Welding current of up to 1,500 A leaves a positioner's carriage here on its way back to the welding set. The piece stands upright on the carriage's steel top plate. It carries three M20 weld studs in a row, 48 mm apart and 35 mm above that plate, each for the cable lug of a 120 mm² lead. The leads are dragged about, so it must stand up to tugging and to spatter. One per machine, 40 a year.

The current has to pass from the top plate to three studs without a hot spot. An upright plate welded along its foot does this with no bolted joint between.

It is 150 mm long, which leaves 27 mm beyond each outer stud, and 90 mm high. In 12.7 mm plate the foot has 150 × 12.7 = 1,905 mm² of steel, so 1,500 A is about 0.8 A/mm² there. The current enters through the welds, which are narrower: a fillet along each side of the foot, 5 mm in the throat, makes 2 × 150 × 5 = 1,500 mm², or 1 A/mm². Mild steel is good enough at that density, and it takes both the stud welds and the fillets along its foot. The thickness also resists the leads' sideways pull.

The outline is laser-cut, with its two free corners rounded to 6 mm. Paint must be masked off round the studs, so that the cable lugs seat on bare metal.

CAD program (FreeCAD, mm):

```python
"""Work lug."""

import FreeCAD as App
import Part
from FreeCAD import Vector

P13 = 12.7
LUG_LONG = 150
LUG_HIGH = 90


def make_work_lug():
    """Takes the welder's return leads. Drawn lying flat: its foot is the edge at y = 0, and y is its height."""
    lug = Part.makeBox(LUG_LONG, LUG_HIGH, P13)
    top_corners = [
        e for e in lug.Edges
        if abs(e.CenterOfMass.y - LUG_HIGH) < 1e-6 and abs(e.CenterOfMass.z - P13 / 2) < 1e-6
    ]
    return lug.makeFillet(6, top_corners)


result = make_work_lug()
Part.show(result)
```
